- Forms the rebate behind a small outdoor door, for its seal, lock and safety switch.
- Datum: middle of the 280 x 420 mm opening, at the front of the 1.5 mm wall. The hinges are on the left.
- The shut door's folded edges reach 20 mm deep and should squeeze a 6 mm foam seal by a third.
- The lock sits 79 mm right. Its cam reaches 45 mm further and turns at a depth of 25.5 mm.
- A clear cover, 216 x 326 mm, centred 15 mm up, must come out through the frame.
- The door switch has an M10 bush, 70 mm right and 190 mm up. An M6 earth stud goes 80 mm left at that height.
- A channel behind is held by two 4.8 mm screws, 119 mm left, 180 mm up and 130 mm down. Its height varies by 2 mm.
- Free space: 146 mm left, 213 mm up, 212 mm down.
- 200 a year.

The seal sets the depth: 20 mm of door edge plus 4 mm of squeezed foam puts the lip 24 mm behind the wall's front. The frame is a shallow tray of 1.5 mm S235, laser cut, folded up on four sides, welded to the back of the wall and powder coated with the cabinet. Outside it is 283 x 423 mm, so its folds line up with the edges of the opening. The model shows the four corners open, as folded. These gaps of about 2 mm lie outside the seal and would let rain into the cabinet, so the corners are welded shut and ground before the frame goes on the wall.

**Lip.** It is 30 mm wide all round and leaves a window of 220 x 360 mm. The cover passes with 2 mm at each side. The cam's tip comes to 79 + 45 = 124 mm and the lip begins at 110, so the cam has 14 mm to pull against. The top of the lip also has room for the switch, in a 10.5 mm hole, and for the welded earth stud.

**Slots.** The channel's screws pass through upright slots, 9 x 5.5 mm. These give about 2 mm up or down, which takes up the welded cabinet's tolerance.

The model, in OpenSCAD:

```openscad
// Terminal door frame. The origin is the middle of the opening, on the front of the lip: 24 mm behind the front of the wall.
// x points right, y up and z out of the cabinet.

$fn = 96;

SKIN = 1.5;
CLEARANCE_5 = 5.5;
CLEARANCE_10 = 10.5;
REBATE = 24;
LIP = 30;
TERMINAL_DOOR = [280, 420];
TERMINAL_DOOR_V = -235;
BAY_Y = 472;  // middle of the door, counted to the left from the middle of the cabinet
SWITCH_INSET = 70;  // door interlock
SWITCH_DOWN = 20;
BRACE_LEG = 22;
BRACE_Y = 605;
BRACE_V = -210;
BRACE_PITCH = 310;
BRACE_END = 8;
BRACE_SLOT = 9;
eps = 0.1;

BRACE_TO_FRAME = [for (j = [-1, 1])
    [BAY_Y - (BRACE_Y - BRACE_LEG + BRACE_END), BRACE_V - TERMINAL_DOOR_V + j * BRACE_PITCH / 2]];

function arc(centre, r, from, to, steps = 24) =
    [for (i = [0 : steps]) let (a = from + (to - from) * i / steps) centre + r * [cos(a), sin(a)]];

// The section of a square fold, up from a sheet under y = 0; the inside radius is one thickness.
module folded(t, height) {
    polygon(concat(
        [[-t, -t]],
        arc([0, t], 2 * t, -90, 0),
        [[2 * t, height - t], [t, height - t]],
        arc([0, t], t, 0, -90),
        [[-t, 0]]
    ));
}

// A square fold along the +x edge of a sheet. The height is outside.
module flange(length, t, height) {
    rotate([90, 0, 0])
        linear_extrude(length, center = true)
            folded(t, height);
}

// A sheet of those outside sizes under z = 0, folded up at all four sides.
module pan(width, height, t, depth) {
    flat = [width - 4 * t, height - 4 * t];
    translate([-flat.x / 2, -flat.y / 2, -t])
        cube([flat.x, flat.y, t]);
    for (turn = [0, 180])
        rotate(turn) translate([flat.x / 2, 0, 0]) flange(flat.y, t, depth);
    for (turn = [90, 270])
        rotate(turn) translate([flat.y / 2, 0, 0]) flange(flat.x, t, depth);
}

module rounded_rectangle(width, height, r) {
    offset(r = r) square([width - 2 * r, height - 2 * r], center = true);
}

// An upright slot of that overall length.
module slot(length, width) {
    hull()
        for (y = [-1, 1])
            translate([0, y * (length - width) / 2]) circle(d = width);
}

module through_skin() {
    translate([0, 0, -SKIN - eps])
        linear_extrude(SKIN + 2 * eps)
            children();
}

// The rebate behind an opening: the gasket lies on its lip, and the cams turn in behind it.
// Its corners are welded shut and ground; they are drawn open, as folded.
module door_frame(width, height) {
    difference() {
        pan(width + 2 * SKIN, height + 2 * SKIN, SKIN, REBATE);
        through_skin() {
            rounded_rectangle(width - 2 * LIP, height - 2 * LIP, 5);
            translate([width / 2 - SWITCH_INSET, height / 2 - SWITCH_DOWN])
                circle(d = CLEARANCE_10);
        }
    }
}

difference() {
    door_frame(TERMINAL_DOOR.x, TERMINAL_DOOR.y);
    through_skin()
        for (place = BRACE_TO_FRAME)
            translate(place) slot(BRACE_SLOT, CLEARANCE_5);
}
```
